- Pinion on the motor that winds a toy car's jump springs.
- Datum: the motor's mounting face, distances along its shaft.
- Shaft: 1.5 mm, knurled, ending at 3.8 mm. The motor's collar stands 1 mm high.
- The motor stands on the frame's floor, which reaches from 0 to 1.2 mm and has a 4.9 mm hole round the shaft.
- Mates with an acetal wheel: module 0.4, 48 teeth, shift -0.35, 20 degrees, from 1.6 to 3.6 mm, axis 11.6 mm away.
- Another, larger gear sweeps across the shaft's end from 4.1 mm on.
- 15,000 rpm without load; 6.8 mN m when stalled, which happens whenever the foot is blocked. Greased.
- One per car: 100,000 a year.

An 11.6 mm centre distance with 48 teeth at module 0.4 leaves 10 teeth here. So few would be badly undercut, so the profile is shifted by +0.35, the opposite of the wheel's shift.

Stalled, the teeth carry 6.8 / 2 = 3.4 N, about 12 MPa over 2 mm of face. That is light enough for plain PA6, which also pairs well with the acetal wheel.

The pinion runs from 1.4 to 3.8 mm. It covers the wheel's face with 0.2 mm to spare at each end, and stays 0.2 mm clear of the frame's floor and 0.3 mm clear of the gear that sweeps past. The bore is 1.425 mm, so it presses onto the knurl and needs no other fixing. At 4.96 mm over the teeth it doesn't pass the floor's 4.9 mm hole, so it is pressed on once the motor stands in the frame. A small chamfer on the motor's side leads the shaft in, and the mould's gate is on that end too, away from the passing gear.

The model, in CadQuery:

```python
"""Jump pinion. The motor's mounting face lies at z = -9.4, and the shaft points toward -Z; PAN_TOP is the far side of the frame's floor."""

import math
import cadquery as cq

PINION, SHIFT, PRESSURE_ANGLE, THINNING = 10, 0.35, 20, 0.045
PINION_BORE = 0.95  # of the motor's knurled shaft
JUMP_STAGES = [(0.4, 48), (0.4, 52), (0.5, 56), (0.8, 44)]  # module, teeth of the wheel
JUMP_LEVELS = [(-13, -11), (-16, -13.5), (-21.4, -18), (-17.5, -11)]
JUMP_MOTOR_SHAFT = 1.5
PAN_TOP = -10.6


def polar(radius, angle):
    return radius * math.cos(math.radians(angle)), radius * math.sin(math.radians(angle))


def teeth(module, count, shift, z0, z1):
    """Involute teeth with round roots from z0 to z1, the first on +X."""
    angle = math.radians(PRESSURE_ANGLE)
    pitch = module * count / 2
    base, root, tip = pitch * math.cos(angle), pitch + module * (shift - 1.25), pitch + module * (shift + 0.85)
    low = root + 0.27 * module

    def half(radius):
        flank = math.acos(min(base / radius, 1))
        return math.degrees((module * (math.pi / 2 + 2 * shift * math.tan(angle)) - THINNING) / (2 * pitch) + math.tan(angle) - angle - math.tan(flank) + flank)

    def spot(radius, side, tooth):
        return polar(radius, 360 * tooth / count + side * half(radius))

    middle = (base + tip) / 2
    outline = cq.Workplane("XY", origin=(0, 0, z0)).moveTo(*spot(base, -1, 0))
    for k in range(count):
        outline = (
            outline.threePointArc(spot(middle, -1, k), spot(tip, -1, k))
            .lineTo(*spot(tip, 1, k))
            .threePointArc(spot(middle, 1, k), spot(base, 1, k))
            .lineTo(*spot(low, 1, k))
            .threePointArc(spot(root, 0, k + 0.5), spot(low, -1, k + 1))
            .lineTo(*spot(base, -1, k + 1))
        )
    return outline.close().extrude(z1 - z0)


module = JUMP_STAGES[0][0]
shaft = JUMP_MOTOR_SHAFT
z0 = JUMP_LEVELS[0][0] - 0.2
z1 = PAN_TOP - 0.2

result = (
    teeth(module, PINION, SHIFT, z0, z1)
    .faces(">Z")
    .workplane(origin=(0, 0, z1))
    .cskHole(PINION_BORE * shaft, shaft + 2 * 0.15, 90)
)
```
